- Free-side upright of a vanity's left-hand door, which is 477 high and 17 thick. The hand pulls here.
- Datum: middle of the door's free edge, back face; x up, y into the door.
- Knob at x 160, y 22.5, on the front face: foot 12 across, M4 thread from 5 to 18 deep, held by a screw from behind.
- Two stick-on rubber stops, 10 across, on the back at x ±231, y 22.5.
- Door panel 6 thick, its front 5 behind the door's face, edge at y 37.5.
- Cross rails at top and bottom with 6 mm tenons to y 37.1.
- The other door's edge is 3 away.
- Wet hands, steam, painted finish.
- 2,000 a year.

Wet hands and knocks land on this edge, so it is beech and not board: 45 x 17, running the whole 477 of the door. The cross rails butt against it, and no end grain shows on the door's side.

A groove 8 deep and 6.2 wide along the inner edge takes the panel and the rails' tenons. The panel stops 0.5 short of its floor, so it can't hold the frame open when it is clamped.

The knob needs one 4.5 mm hole, right through on the centre line. An M4 x 30 screw then enters the knob by 13, which gives 8 mm of thread, twice its diameter.

The front edges have a 1 mm chamfer, because paint runs thin on sharp ones. The piece is crosscut, slotted, chamfered and drilled, and painted with the finished door.

The part in OpenSCAD (millimetres):

```openscad
/*
Left knob stile.

The origin is in the middle of its width, so y here is 22.5 less than in the brief.
*/

$fn = 96;

BREAK = 1;  // chamfer on the front edges
PLAY = 0.2;  // in the groove's width
FRONT_T = 17;
DRAWER_H = 157;
GAP = 3;
FRAME = 45;
RECESS = 5;
PANEL_T = 6;
GROOVE = 8;
KNOB_M = 4;
CLEAR = [[3.5, 4], [4, 4.5]];
DOOR_H = 3 * DRAWER_H + 2 * GAP;
HINGE_RISE = DRAWER_H + GAP;  // hinges and door knobs from the middle of a door
GROOVE_Z = FRONT_T - RECESS - PANEL_T / 2;
eps = 0.01;

// A frame member along x, with the panel's groove in its +y edge.
module make_stile(length) {
    difference() {
        hull() {
            linear_extrude(FRONT_T - BREAK)
                square([length, FRAME], center = true);
            linear_extrude(FRONT_T)
                square([length - 2 * BREAK, FRAME - 2 * BREAK], center = true);
        }
        translate([0, FRAME / 2, GROOVE_Z])
            cube([length + 2 * eps, 2 * GROOVE, PANEL_T + PLAY], center = true);
    }
}

sx = -1;

module knob_hole() {
    translate([-sx * HINGE_RISE, 0, -eps])
        cylinder(h = FRONT_T + 2 * eps, d = lookup(KNOB_M, CLEAR));
}

difference() {
    make_stile(DOOR_H);
    knob_hole();
}
```
